- Carries the electronics in a robot's sealed box, so they can be wired on the bench and dropped in as one. 300 a year.
- Datum: the box's centre.
- Box: 294 x 184 mm inside, with 12 mm posts at (±142, ±87). The plate rests on bosses that stand 5 mm above the box's floor, with M4 threads at (±132, ±66).
- Three motor drivers, M4 at x -96, 30 and 96, each ±27, y 36.
- Fuse, M4 at (-50, 33); contactor, M4 at (-20, 33); terminal block, M4 at (-58, 8) and (-10, 8).
- Controller board, M3 at x ±65, y -79 and -13, held 12 mm above the boss tops.
- Radio receiver stuck on.
- Under 1 kg in all; shaken in vans. Dry.

Nothing here needs a bend: a flat 3 mm sheet of 5052, lasered in one go, holds every unit and stays bare in the dry box.

At 280 x 172 mm it leaves 6 to 7 mm to the box walls, enough to lower it in with wires attached. The box's posts stand right at its corners, so I cut those off by 12 mm, which clears the posts by over 4 mm.

Once the plate is in, nobody can reach beneath it. All ten M4 points are therefore 5.4 mm holes for clinch nuts pressed in from below, where the 5 mm bosses leave room for them. Four 4.2 mm holes take clinch standoffs that lift the board. Only the four 4.5 mm holes over the bosses are plain clearance holes, so four screws hold the whole set.

CAD program (build123d, mm):

```python
"""Mounting plate."""

from build123d import *

SIDES = (1, -1)  # left, right
CLEAR = {3: 3.4, 4: 4.5, 5: 5.5, 6: 6.6, 10: 10.5}  # clearance holes, ISO 273
DECK = (280, 172, 3)
DECK_SCREWS = [(s * 132, d) for s in SIDES for d in (-66, 66)]
BOARD_Y = -46
BOARD_HOLES = (130, 66)
DRIVER_Y = 36
DRIVER_XS = {"right": -96, "left": 30, "brush": 96}
DRIVER_HOLES = 54
FUSE_AT = (-50, 56)
RELAY_AT = (-20, 56)
TERMINAL_AT = (-34, 8)
FUSE, RELAY, TERMINAL, TAB = (20, 34, 24), (30, 34, 28), (36, 16, 16), 6
BOARD_SCREWS = [(a * BOARD_HOLES[0] / 2, b * BOARD_HOLES[1] / 2) for a in SIDES for b in SIDES]
DRIVER_EARS, FUSE_EARS, RELAY_EARS = [(s * DRIVER_HOLES / 2, 0) for s in SIDES], [(0, -FUSE[1] / 2 - TAB)], [(0, -RELAY[1] / 2 - TAB)]
TERMINAL_EARS = [(s * (TERMINAL[0] / 2 + TAB), 0) for s in SIDES]
DECK_TAPS = [(x + a, y + b) for (x, y), ears in [*(((x, DRIVER_Y), DRIVER_EARS) for x in DRIVER_XS.values()), (FUSE_AT, FUSE_EARS), (RELAY_AT, RELAY_EARS), (TERMINAL_AT, TERMINAL_EARS)] for a, b in ears]

with BuildPart() as part:
    with BuildSketch():
        Rectangle(*DECK[:2])
        chamfer(vertices(), 12)
        with Locations(*DECK_SCREWS):
            Circle(CLEAR[4] / 2, mode=Mode.SUBTRACT)
        with Locations(*DECK_TAPS):
            Circle(2.7, mode=Mode.SUBTRACT)  # clinch nuts M4
        with Locations(*[(x, BOARD_Y + y) for x, y in BOARD_SCREWS]):
            Circle(2.1, mode=Mode.SUBTRACT)  # clinch standoffs M3
    extrude(amount=DECK[2])

result = part.part
```
